Behind the brush roller of a robot vacuum, crumbs can shoot out under the machine before the air catches them. This part closes that gap.

- Guard: a plate 2 mm thick whose underside is 3 mm above a hard floor. Its opening is 142 mm long, and the rear edge of the opening lies 15.5 mm behind the roller's axis. The part is carried on that edge. The guard hangs on the roller's housing, which swings about a pivot 45 mm ahead of the roller's axis and can sink by 2° before a stop holds it.
- Roller: 38 mm across its four V-shaped fins, its axis 19 mm above the floor while a fin stands under it. Each fin covers 8.5 mm of the 30 mm round the roller from one fin to the next. The roller must not touch the part.
- Gap to a hard floor: under 1 mm, without dragging on it.
- It must give way to carpet, sills and cables in both directions, and survive damp dust.
- The guard comes off for cleaning with this part on it.
- 60,000 a year.

A strip of EPDM sheet does this: 141 mm long, 4.6 mm high and 1 mm thick, glued to the rear edge of the opening. EPDM stands damp and repeated bending, and a die cuts the strip in one stroke, so no mould is needed.

The height follows from the gap. The upper 2 mm lie against the guard's edge, and 2.6 mm hang below it, which leaves 0.4 mm over a hard floor while a fin stands under the roller. The free part is short enough to stay upright against crumbs, and thin enough to fold over carpet either way.

Between two fins the roller doesn't hold the housing up. The strip is 60 mm behind the pivot, where 2° is 2.1 mm, so with the roller alone it would sink through its 0.4 mm and drag on a hard floor. The guard's designer is therefore asked for two smooth runners under the guard, one beside each end of the strip: 3 mm high, 4 mm wide and 12 mm long from front to rear, with rounded ends. They reach the floor just as the fins do, carry the housing between fins and keep the 0.4 mm. The guard doesn't have them yet, and the strip must not be made before it does.

The strip's top is level with the guard's upper face. There its nearest corner is 20.2 mm from the roller's axis, 1.2 mm clear of the 19 mm fins. It is 0.5 mm short of the opening at each end, and its corners are rounded.

CAD program (build123d, mm):

```python
"""Scraper lip, drawn lying flat: x runs along it from its middle, y up from its lower edge, z from the glued face toward the roller."""

from build123d import *

DRAFT = 0.6
ADD = Mode.ADD


def rect(x0, y0, x1, y1, r=0):
    with BuildSketch() as sketch:
        with Locations(((x0 + x1) / 2, (y0 + y1) / 2)):
            RectangleRounded(abs(x1 - x0), abs(y1 - y0), r) if r else Rectangle(abs(x1 - x0), abs(y1 - y0))
    return sketch.sketch


def outlines(sketches):
    faces = [f for s in (sketches if isinstance(sketches, list) else [sketches]) for f in s.faces()]
    return [f if f.normal_at().Z > 0 else -f for f in faces]


def pad(sketches, z0, z1, mode=ADD, draft=DRAFT, on=Plane.XY, r=0):
    """Extrudes from z0 to z1, narrowing toward z1 by the draft; r rounds the edges at z1."""
    blocks = [extrude(face, abs(z1 - z0), taper=draft, mode=Mode.PRIVATE).solid() for face in outlines(sketches)]
    if r:
        blocks = [b.fillet(r, b.edges().group_by(Axis.Z)[-1]) for b in blocks]
    places = on if isinstance(on, list) else [on]
    add([place * Pos(0, 0, z0) * (b if z1 > z0 else b.mirror(Plane.XY)) for b in blocks for place in places], mode=mode)


def prism(sketches, z0, z1, mode=ADD, on=Plane.XY):
    pad(sketches, min(z0, z1), max(z0, z1), mode, 0, on)


GUARD_SLOT_X = 71
LIP_T, LIP_H = 1, 4.6

with BuildPart() as lip:
    prism(rect(0.5 - GUARD_SLOT_X, 0, GUARD_SLOT_X - 0.5, LIP_H, 0.5), 0, LIP_T)

result = lip.part
```
